Background: a submerged motor pod hangs from four bars by four equal radial spokes. Design the spoke. Distances are from the pod's axis.

- Pod: aluminium, surface at 23 mm, solid inward to a bearing bore of 6.5 mm radius. It can be machined to suit.
- Bar: aluminium, inner face at 45 mm, with a 4.1 mm hole. 2 mm of bar lies under the seat of an M4 lock nut, which is 5 mm high. Nothing may reach past 52 mm.
- Normal load: 40 N parallel to the pod's axis, acting at the bar.
- Worst load: 147 N in the same direction, when the pod's nose hits a wall.
- The nut is tightened to 1.25 kN.
- The spokes stand in the propeller's inflow, in sea water.
- 4,000 a year.

A knock bends the spoke most at the pod's surface: 147 N × 22 mm = 3.2 N m. A 5 mm round rod sees about 260 MPa there. Cold-drawn 316 yields at 500 MPa or more and stands sea water, and 5 mm blocks little of the inflow.

An M4 stud at that point, 3.1 mm across its relief, would reach about 1,100 MPa. So the full 5 mm body continues 5 mm into the pod, where it is bonded in a socket, and a 6 mm stud beyond it only pulls the shoulder home. The relief behind that stud's thread lets the shoulder seat.

At the outer end the body stops at the bar's inner face. A 7 mm M4 stud takes the nut and ends flush at 52 mm. The body is 27 mm long, the whole piece 40 mm. A stud is turned and threaded on each end of drawn rod, so the body keeps its drawn surface.

The part in FreeCAD (millimetres):

```python
"""Strut, the spoke of the brief: z runs outward from its inner shoulder, which lies 18 mm from the pod's axis."""

import FreeCAD as App
import Part
from FreeCAD import Vector

LEAD = 0.5  # chamfer at the studs' tips
POD_D = 46
DUCT_D = 90
FRAME_SCREW = 4
STRUT_D, STUD_L = 5, 7
FOOT_STUD_L = 6
STUD_RELIEF_D = 3.1
STUD_RELIEF_W = 1.2
SOCKET_L = 5
STRUT_FOOT_R = POD_D / 2 - SOCKET_L
STRUT_L = DUCT_D / 2 - STRUT_FOOT_R


def half_section(*corners):
    """The half section through corners (r, z)."""
    points = [Vector(r, 0, z) for r, z in corners]
    return Part.Face(Part.makePolygon(points + points[:1]))


def strut_stud(length):
    """From a stud's tip to the body, with the shoulder at z = 0."""
    return [(FRAME_SCREW / 2 - LEAD, -length), (FRAME_SCREW / 2, LEAD - length), (FRAME_SCREW / 2, 0), (STRUT_D / 2, 0)]


outer = [(r, STRUT_L - z) for r, z in reversed(strut_stud(STUD_L))]
inner = strut_stud(FOOT_STUD_L)
inner[2:3] = [
    (FRAME_SCREW / 2, -STUD_RELIEF_W),
    (STUD_RELIEF_D / 2, -STUD_RELIEF_W),
    (STUD_RELIEF_D / 2, 0),
]  # lets the inner shoulder seat
section = half_section((0, -FOOT_STUD_L), *inner, *outer, (0, STRUT_L + STUD_L))
strut = section.revolve(Vector(0, 0, 0), Vector(0, 0, 1), 360)

result = strut
Part.show(result)
```
